Plastic chips must not escape where the granulator's chute passes over the back of its feed box. Please close that gap; we make 300 machines a year.

Take the back's outer top edge as datum. The back is an upright plastic sheet, 8 mm thick and 295 mm wide. The chute's floor is 1.5 mm sheet steel, 272 mm wide, and slopes at 35°, rising away from the box. Its underside passes 9.2 mm above the datum, and 3.6 mm above the back's inner edge. The chute, 275 mm wide over its sides, fits between two upright panes, each 10 mm thick. They overhang the back's ends, with their lower edges in line with the floor's underside. M3 x 16 screws sit flush in the back's outer face, one at each end, with their centres 30 mm below the datum and 5 mm in from the back's side edges, and must stay accessible.

The chute is lowered onto the finished box from above and behind, and has to come off again the same way. Apart from stray chips, nothing loads the part.

I close the gap with an angle that belongs to the chute and only rests against the back. The chute can then still be lifted off, and no seal has to be squeezed.

It is 1.5 mm DC01, laser-cut and bent once by 55°, the angle between a 35° slope and an upright face. Being sheet steel like the chute's floor, it is welded under it and powder-coated along with it. At 272 mm it is as wide as the floor.

One leaf runs 27 mm up the floor's underside and gives the seam its seat. The other drops 25 mm from the floor's line. Of this, 9 mm bridges the gap and 16 mm laps over the back, so across the lip's width a chip would have to turn downward between two touching faces to get out. The lower edge ends 14 mm above the screws' centres and leaves their heads free.

The lip alone does not close the whole gap. The back is 23 mm wider, so an opening 11.5 mm wide and 9.2 mm high is left under the pane at each end, and chips can escape there. A wider lip would catch under the panes when the chute is lifted off. I therefore ask the feed box's designer for a tab of 1.5 mm sheet steel at each end, 11 mm wide and 44 mm high. It lies on the back's outer face, flush with its side edge, and reaches 9 mm above the datum. The screw there holds it through a 3.4 mm hole, centred 5 mm from the tab's outer edge and 5 mm from its lower end, and becomes an M3 x 20. Its head then lies on the tab, beside the lip, and stays accessible. The lip ends 0.5 mm short of each tab, and 0.2 mm stays open above the tab, which is too little for a chip. The model below has only the lip, as the tabs and their screws belong to the box.

The model, in CadQuery:

```python
"""Chute lip. It closes the gap over the feed box's back, across the width of the chute's floor.

The datum, the back's outer top edge, lies at x = 143, z = 970; x runs away from the box, and z up.
"""

from math import cos, radians, sin, tan
import cadquery as cq

CASE_HALF = 170
COLLAR_T = 20
COLLAR_PLAY = 0.5
BOX_X = 143
PANE_T = 10
PLATE_T = 2
SHEET = 1.5
PLATE_Y = CASE_HALF - COLLAR_T - COLLAR_PLAY
BOX_HALF = PLATE_Y - PLATE_T
CHUTE_HALF = BOX_HALF - PANE_T
NECK_RIGHT = 337
CHUTE_KNEE = 1115
CHUTE_SLOPE = 35
CHUTE_LIP = (22, 25)  # out under the chute, and down the back


def chute_z(x):
    return CHUTE_KNEE - (NECK_RIGHT - x) * tan(radians(CHUTE_SLOPE))


top, drop = BOX_X + CHUTE_LIP[0], CHUTE_LIP[1]
slope = radians(CHUTE_SLOPE)
bend = (BOX_X, chute_z(BOX_X))
inner_bend = (BOX_X + SHEET, bend[1] - SHEET * cos(slope) / (1 + sin(slope)))

lip = (
    cq.Workplane("XZ")
    .polyline([
        (top, chute_z(top)),
        bend,
        (BOX_X, bend[1] - drop),
        (BOX_X + SHEET, bend[1] - drop),
        inner_bend,
        (top + SHEET * sin(slope), chute_z(top) - SHEET * cos(slope)),
    ])
    .close()
    .extrude(CHUTE_HALF - SHEET, both=True)
)

# bent at an inside radius of SHEET
for (x, z), radius in ((bend, 2 * SHEET), (inner_bend, SHEET)):
    lip = lip.edges("|Y").edges(cq.selectors.NearestToPointSelector((x, 0, z))).fillet(radius)

result = lip
```
